- Separates a steel foot from the edges of a reactor core's steel sheets. Contact there, together with the earthed foot opposite, would short the sheets.
- Datum: the cabinet plate, z = 0, at the core's middle, x = 0.
- The core is 155 mm long, with its underside at z = 1 mm and rounded lower shoulders.
- The foot is an angle 185 mm long and 23.5 mm high. Its bend has an outside radius of 5.5 mm, so it is flat against the core only above z = 5.5 mm.
- Three M5 screws clamp foot and core through this piece, at x = ±76, z = 11.5 mm and at x = 0, z = 17 mm.
- The coils begin at z = 27.5 mm.
- It sees heat from the core and a varnish bake, and must not creep under the screws.
- One for each reactor, 2,000 a year.

The voltage across the sheets is tiny, so the liner has to survive clamping and heat more than voltage. Aramid paper of 0.5 mm does both, and is thin enough to keep the screws tight.

It measures 165 × 21 mm and reaches 5 mm past the core at each end. In height it runs from z = 3 to 24 mm. That covers the foot's flat with 0.5 mm to spare at the top and 2.5 mm at the bottom. Lower down the foot's bend has already curved away from the core.

Three 5.5 mm holes let the screws hang it in place during assembly, with 3.75 mm of paper left beyond the outer ones. The outline is a plain rectangle, so a cheap steel-rule die cuts it in one stroke.

CAD program (OpenSCAD, mm):

```openscad
// Foot liner, drawn lying flat. The origin is the middle of its core side, 13.5 above the cabinet plate; y points up from the plate and z towards the foot.

$fn = 96;

foot_t = 3;
side_screws = [for (hand = [-1, 1]) [hand * 76, 11.5]];  // outside the core's shoulders
mid_screw = [0, 17];  // through an opening in the core
foot_hole = 5.5;
// behind the front foot, so that only the rear foot touches the sheets' edges and earths the core
liner_l = 165;
liner_h = 21;
liner_t = 0.5;
liner_z = foot_t + liner_h / 2;
liner_holes = [for (p = concat(side_screws, [mid_screw])) [p[0], p[1] - liner_z]];

module liner() {
    linear_extrude(liner_t)
        difference() {
            square([liner_l, liner_h], center = true);
            for (p = liner_holes)
                translate(p) circle(d = foot_hole);
        }
}

liner();
```
